Design the body that carries the scrubbing strips of a pool robot's brush on its shaft, a hexagon bar of 7.94 mm across flats. Six soft strips, each covering 60 degrees, seat on a 49 mm diameter; the paired lips of neighbouring strips are 4.6 mm thick together, reach 5 mm inward, and have barbs that catch 2 mm below the seat. Shaft journals leave 274 mm of length between them. If the brush jams, up to 3.5 N m passes from the shaft to the strips' tips at a radius of 43 mm. The part works under water and must not trap air, since the robot has to sink. The yearly quantity is 60,000.

Every feature the strips and the shaft need runs the full length, so one extruded profile, sawn to 272 mm, does the job. Rigid PVC extrudes accurately and stands pool water.

The section is a star: a hexagonal tube in the middle, six spokes, and a curved head on each spoke. The gaps between heads are the slots. At 4.4 mm they squeeze the paired lips by 0.2 mm, and the 1.8 mm head wall lets the barbs snap behind it. The bore is 8.14 mm across flats, so the shaft slides in with 0.1 mm a side.

If one spoke takes the whole jam, each millimetre of length carries 12.9 N mm. At the spoke's root that gives 11.1 / (1.8² / 6) = 21 MPa, which PVC bears. All chambers are open at both ends, so air leaves at once.

The part in CadQuery (millimetres):

```python
"""Brush core. An extruded star with a head for each strip. Its chambers are open at both ends, so that it floods at once."""

import math

import cadquery as cq

BRUSH_L = 272
STRIPS = 6
STRIP_HALF = 180 / STRIPS
CORE_D = 49
CORE_WALL = 1.8
CORE_SLOT = 4.4
HEX_AF = 7.938

r = CORE_D / 2
hex_r = HEX_AF / 2 + 0.1 + CORE_WALL
rib_l = r - 1 - hex_r
across_corners = 1 / math.cos(math.pi / 6)

slots = (
    cq.Workplane("XY")
    .polarArray(r, STRIP_HALF, 360, STRIPS)
    .rect(r, CORE_SLOT)
    .extrude(BRUSH_L / 2, both=True)
)
ribs = (
    cq.Workplane("XY")
    .polarArray(hex_r + rib_l / 2, 0, 360, STRIPS)
    .rect(rib_l, CORE_WALL)
    .extrude(BRUSH_L / 2, both=True)
)
hub = (
    cq.Workplane("XY")
    .polygon(6, 2 * hex_r * across_corners)
    .polygon(6, (HEX_AF + 0.2) * across_corners)
    .extrude(BRUSH_L / 2, both=True)
)
core = (
    cq.Workplane("XY")
    .circle(r)
    .circle(r - CORE_WALL)
    .extrude(BRUSH_L / 2, both=True)
    .cut(slots)
    .union(ribs)
    .union(hub)
)

result = core
```
